- Holds the right end of a robot's front skid to the side box of its head.
- Datum: the box's flat outer face (y = 0, outward) and its front edge (x = 0, forward); z up from the robot's axis.
- Box: 64 mm long. 2.2 mm screws at x −6, z 2.5, and at x −59, z 2.5, −3.5 and −9.5. One of the box's own screws, head 5.5 mm across, sits at x −8, z −8 and must stay reachable.
- Skid: its pad bears at x 32, facing rearward. An M3 screw comes from the front at y 11, z 1.5. The skid's end wall stands at y 16.
- Load: if the skid hooks while reversing, tyre grip limits the pull to about 46 N, perhaps all on this side. Frontal knocks go elsewhere.
- 2 a year.

A flat face on the box and a pad square to it call for an angle: 2 mm aluminium 5052-H32, laser-cut with one bend of 2 mm inside radius. The long leg lies on the box, and the tab turns outward to y 15.5, just short of the skid's end wall.

The worst pull acts 10 mm from the middle of the long leg. The strip is 12 mm high there, so the stress is 46 × 10 / (12 × 2² / 6) = 58 MPa, about a third of yield. Behind that the leg deepens to 29 mm along the box.

The tab is too thin for a good M3 thread, so a 4.2 mm hole takes a clinch nut. Four 2.6 mm holes take the box's screws. A 6.2 mm hole lies over the box's own screw, so box and bracket come off together.

The part in build123d (millimetres):

```python
"""Right bracket.

Here x runs rearward, with the box's front edge at x = -96, and the box's outer face is at y = 57; z is the brief's.
"""

from build123d import *

CLEAR = {2: 2.4, 2.2: 2.6, 2.5: 2.9, 2.9: 3.4, 3: 3.4}  # clearance holes
HEAD_ROOM = {2: 4.4, 2.2: 4.8, 2.5: 5.1, 2.9: 6.2, 3: 6.2}  # counterbores
HEAD_FRONT = -96
BOX_REAR = -32
BOX_OUT = 57
BOX_SCREWS = [(-88, -8), (-37, 16)]
SKID_SCREW = (68, 1.5)
BRACKET_T, BRACKET_BEND, BRACKET_FRONT, BRACKET_TAB = 2, 2, -128, 72.5
BRACKET_Z, BRACKET_TIP, BRACKET_CORNER = (-22, 7), -5, 2
CLINCH_HOLE = 4.2  # for an M3 clinch nut
BRACKET_SCREWS = [(-37, 2.5), (-37, -3.5), (-37, -9.5), (-90, 2.5)]
DOWN = (Align.CENTER, Align.CENTER, Align.MAX)
CUT = Mode.SUBTRACT
X = Vector(1, 0, 0)
Y = Vector(0, 1, 0)


def holes(points, out, d, depth, lead=0):
    """Holes that enter a face which looks along out, with a lead-in."""
    with Locations(*[Plane(p, z_dir=out) for p in points]):
        Cylinder(d / 2, depth, align=DOWN, mode=CUT)
        if lead:
            Cone(d / 2, d / 2 + lead, lead, align=DOWN, mode=CUT)


def outline(points, plane=Plane.XY):
    return plane * Face(Wire.make_polygon(points))


def across(points, ys, mode=Mode.ADD):
    """An outline in x and z, extruded between two values of y."""
    extrude(outline(points, Plane.XZ.offset(-ys[0])), amount=ys[1] - ys[0], dir=Y, mode=mode)


def at_y(points, y):
    return [(x, y, z) for x, z in points]


low, high = BRACKET_Z
outer = BRACKET_BEND + BRACKET_T
with BuildPart() as bracket:
    with BuildSketch(Plane.XY.offset(low)):
        Polygon((BOX_REAR, BOX_OUT), (BOX_REAR, BOX_OUT + BRACKET_T), (BRACKET_FRONT + BRACKET_T, BOX_OUT + BRACKET_T),
                (BRACKET_FRONT + BRACKET_T, BRACKET_TAB), (BRACKET_FRONT, BRACKET_TAB), (BRACKET_FRONT, BOX_OUT), align=None)
        fillet(vertices().sort_by_distance((BRACKET_FRONT, BOX_OUT))[0], outer)
        fillet(vertices().sort_by_distance((BRACKET_FRONT + BRACKET_T, BOX_OUT + BRACKET_T))[0], BRACKET_BEND)
    extrude(amount=high - low)
    across([(BRACKET_FRONT, BRACKET_TIP), (BRACKET_FRONT + 2 * outer, BRACKET_TIP), (HEAD_FRONT, low), (BRACKET_FRONT, low)], (BOX_OUT, BRACKET_TAB), CUT)
    fillet(bracket.edges().filter_by(Axis.Y).group_by(Axis.X)[-1] + bracket.edges().filter_by(Axis.X).group_by(Axis.Y)[-1], BRACKET_CORNER)
    holes(at_y(BRACKET_SCREWS, BOX_OUT), -Y, CLEAR[2.2], BRACKET_T)
    holes(at_y(BOX_SCREWS[:1], BOX_OUT), -Y, HEAD_ROOM[2.9], BRACKET_T)  # the box comes off with its bracket
    holes([(BRACKET_FRONT, *SKID_SCREW)], -X, CLINCH_HOLE, BRACKET_T)

result = bracket.part
```
